On the left of a robot arm's shoulder, one small part must hold a servo's horn on its shaft and also be the pivot for the upper arm, which swings independently of that servo. Measured outward from the horn's face, the shaft's M3 thread starts 1.2 mm below and is 7 mm deep, a 2 mm crank with a 7.4 mm hole lies on the horn, and the arm's bush, 5 mm bore and 3.5 mm long with a 10 mm flange, starts at 4.5 mm. The bush brings up to 220 N sideways, 6 mm above the horn, and the arm's position along the axis varies by up to half a millimetre.

A thread, a clamping shoulder and a journal on one axis make a turned part. Free-cutting steel suits the small diameters and wears well in a polymer bush; it is blackened.

The 7 mm collar passes through the crank and clamps the horn. It is 4 mm long, so it stops 0.5 mm short of the bush's flange. The journal runs 0.5 mm past the bush's far end. The journal is 4.96 mm, for 0.04 mm of play.

The side load tips the stud with 220 × 6 = 1,320 N mm. Tightened to 0.6 N m, the M3 thread pulls with about 1,000 N, and over the collar's 3.5 mm radius that resists 3,500 N mm. Without the collar, the 2.3 mm thread relief would take the bending alone and fail.

The bush has to slide over the journal, which rules out a head, so a 2.5 mm hexagon socket is broached into the journal's end.

CAD program (build123d, mm):

```python
"""Idler stud."""

from build123d import *

M3 = 3
LEAD_IN = 0.3
HORN_FACE = 14
IDLER_BUSH = (5, 6, 3.5, 10, 0.5)  # plain polymer bush of the shoulder: 220 N at stall, on the 2 mm that the arm's sheet backs, are 22 MPa of its 80
TURRET_W = 59
HORN_X = TURRET_W / 2 - HORN_FACE
ARM_W = 26
ARM_X = HORN_X - ARM_W / 2  # middle of the upper arm, whose far side lies on the horn of a servo opposite
STUD_D, STUD_THREAD_L, STUD_RELIEF_D, STUD_RELIEF_L = 7, 6, 2.3, 1.3
STUD_PLAY, STUD_FLOAT = 0.04, 0.5  # in the bush and before its flange, so that the arm's shift along the axis doesn't strain the servo
STUD_KEY, STUD_KEY_L, STUD_PILOT_L = 2.5, 2.5, 3.5  # hexagon socket
STUD_COLLAR_L = HORN_X + ARM_X - ARM_W / 2 - IDLER_BUSH[4] - STUD_FLOAT
STUD_TOP = STUD_COLLAR_L + IDLER_BUSH[2] + 2 * STUD_FLOAT
ON_FLOOR = (Align.CENTER, Align.CENTER, Align.MIN)


def outline(*corners, mode=Mode.ADD):
    """A polygon in the open sketch; a corner (u, v, radius) is rounded."""
    with BuildSketch(mode=Mode.PRIVATE) as shape:
        Polygon(*[c[:2] for c in corners], align=None)
        for u, v, *radius in corners:
            if radius:
                fillet(shape.vertices().sort_by_distance((u, v))[0], radius[0])
    add(shape.sketch, mode=mode)


def turned(*profile):
    """A solid of revolution about z through (diameter, z) points."""
    with BuildSketch(Plane.XZ, mode=Mode.PRIVATE) as section:
        outline(*[(c[0] / 2, *c[1:]) for c in profile])
    revolve(section.sketch, Axis.Z)


def bores(diameter, places, start, depth):
    with Locations(*[(*p, start) for p in places]):
        Cylinder(diameter / 2, depth, align=ON_FLOOR, mode=Mode.SUBTRACT)


def hexagon(flats, z=0):
    with BuildSketch(Plane.XY.offset(z), mode=Mode.PRIVATE) as section:
        RegularPolygon(flats / 2, 6, major_radius=False)
    return section.sketch


def stud_profile():
    journal, c = IDLER_BUSH[0] - STUD_PLAY, LEAD_IN
    return [(M3 - 2 * c, -STUD_THREAD_L), (M3, c - STUD_THREAD_L), (M3, -STUD_RELIEF_L), (STUD_RELIEF_D, -STUD_RELIEF_L), (STUD_RELIEF_D, 0),
            (STUD_D, 0), (STUD_D, STUD_COLLAR_L), (journal, STUD_COLLAR_L), (journal, STUD_TOP - c), (journal - 2 * c, STUD_TOP)]


with BuildPart() as stud:
    turned((0, -STUD_THREAD_L), *stud_profile(), (0, STUD_TOP))
    bores(STUD_KEY, [(0, 0)], STUD_TOP - STUD_PILOT_L, STUD_PILOT_L)
    extrude(hexagon(STUD_KEY, STUD_TOP), amount=-STUD_KEY_L, mode=Mode.SUBTRACT)

result = stud.part
```
